Loose balls carry each jaw of a small gripper, and something must keep them from rolling out at the ends of the jaw's foot. That is this plate's only job; 2,400 are needed a year, with no money for a press tool.

Datum: middle of the foot's end face, level with the rail's top.
- Foot: 8 mm wide, from Z -3.7 to Z 2.
- Balls: 2.5 mm, centred at Y ±4.5, Z -1.7, half in the foot and half in matching grooves in the rail.
- Rail: channel 10 mm wide, floor at Z -3.9; the grooves reach Y ±5.85. The plate travels along it and must not touch.
- Foot threads: M1.6 at Y ±2, Z 0.2, for countersunk screws with 2.8 mm heads.
- Room along the travel: 0.9 mm, screw heads included.
- Greased, dry indoor air; only light pushes from rolling balls.

With 0.9 mm of room, the plate is 0.8 mm stainless 304 sheet and the screw heads must sit flush. Countersinks for 2.8 mm heads take 0.5 mm, leaving 0.3 mm of straight hole. Laser cutting gives the outline without a die; the holes are then drilled and countersunk in a jig.

The main outline follows the foot, 8 mm wide but 0.1 mm short at top and bottom, so it never stands proud of the foot or drags on the channel floor.

At ball height an ear 1.8 mm high reaches out on each side, to 10.8 mm overall. It covers the ball's centre and enters the rail's groove by 0.4 mm, yet stays clear of the groove's walls. The inner corners where the ears start have a 0.3 mm radius.

CAD program (build123d, mm):

```python
"""End plate, drawn flat: X here is the brief's Y, Y is the brief's Z, and the face at Z = 0 lies against the foot."""

from build123d import *

BALL_Y = 4.5
BALL_DROP = 1.7
JAW_W = 8
FOOT_TOP = 2
FOOT_DROP = 3.7
FOOT_H = FOOT_TOP + FOOT_DROP
PLATE_T, PLATE_INSET, PLATE_R, EAR_D, EAR_R = 0.8, 0.1, 0.5, 1.8, 0.3
PLATE_SCREWS = [(-2, 0.2), (2, 0.2)]
SMALL_SCREW_CLEAR = 1.8
PLATE_HEAD_D = 2.8


def on_top(points, z):
    return [Pos(x, y, z) for x, y in points]


def plate_outline():
    """The foot's section, with an ear that reaches into each raceway."""
    with BuildSketch() as outline:
        with Locations((0, (FOOT_TOP - FOOT_DROP) / 2)):
            RectangleRounded(JAW_W, FOOT_H - 2 * PLATE_INSET, PLATE_R)
        with Locations((0, -BALL_DROP)):
            SlotCenterToCenter(2 * BALL_Y, EAR_D)
        fillet([v for side in (-1, 1) for v in outline.vertices().sort_by_distance((side * JAW_W / 2, -BALL_DROP))[:2]], EAR_R)
    return outline.sketch


with BuildPart() as plate:
    extrude(plate_outline(), PLATE_T)
    with Locations(*on_top(PLATE_SCREWS, PLATE_T)):
        CounterSinkHole(SMALL_SCREW_CLEAR / 2, PLATE_HEAD_D / 2, counter_sink_angle=90)

result = plate.part
```
